Under a pair of shower doors, this low sill stands on the tray's flat rim and gives the doors' bottom seals something to close on.

1. Each seal has two soft fins. With the doors shut their free tips would hang 9.7 mm above the rim, 2.5 and 5.5 mm outside the doors' middle plane. They should be bent only lightly.
2. The rigid part of the seals hangs 15 mm above the rim.
3. At each end stands a support with a spigot 14.6 mm wide, 8.3 mm high and 8 mm long. The supports' shoulders are 969.7 mm apart, and the middle of their width lies 3 mm outside the doors' middle plane.
4. People will tread on it: allow 1,500 N from one foot.
5. It is stepped over barefoot, so no sharp edges.
6. The tray may not be drilled.
7. Always wet. 20,000 a year.

The fins set the height. A top at 10 mm bends them by 0.3 mm and stays 5 mm below the rigid part of the seals. The top is flat over 10 mm, wide enough for both fin tips with room for error in setting it down.

The section is an arch 18 mm wide, open below, with 4 mm rounded shoulders for bare feet. It is extruded in 6063 aluminium with 1.4 mm walls, sawn to 969.7 mm, polished and anodised. The hollow takes the end spigots with 0.3 mm of play at each side, and the two feet are siliconed to the rim, so nothing pierces the tray.

A foot 90 mm wide puts 1,500 / 90 = 17 N on each mm of length. Across the 15 mm inside span that bends the top to about 17 x 15 / 8 x 6 / 1.4² = 98 MPa, against a yield of 170.

The model, in FreeCAD:

```python
"""Threshold. It runs along z, and y is up from the rim; x = 0 is the middle of its width, 3 mm outside the doors' middle plane."""

import FreeCAD as App
import Part
from FreeCAD import Vector

WALL = 1.4
BOND = 0.15
SILL_W = 18
SILL_H = 10
SILL_R = 4
SUPPORT_L = 20
LEFT_X, RIGHT_X = 78, 1136
LEAF = (RIGHT_X - LEFT_X) / 2
STILE_FRONT = 24
SUPPORT_X = STILE_FRONT + BOND
SILL_L = 2 * (LEAF - SUPPORT_X - SUPPORT_L)


def rounded_bar(width, height, radius):
    """A bar along z, with its two long upper edges rounded."""
    bar = Part.makeBox(width, height, SILL_L, Vector(-width / 2, 0, 0))
    edges = [
        e for e in bar.Edges
        if e.BoundBox.ZLength > SILL_L / 2 and e.BoundBox.YMin > height / 2
    ]
    return bar.makeFillet(radius, edges)


channel = rounded_bar(SILL_W - 2 * WALL, SILL_H - WALL, SILL_R - WALL)

threshold = rounded_bar(SILL_W, SILL_H, SILL_R).cut(channel)

result = threshold
Part.show(result)
```
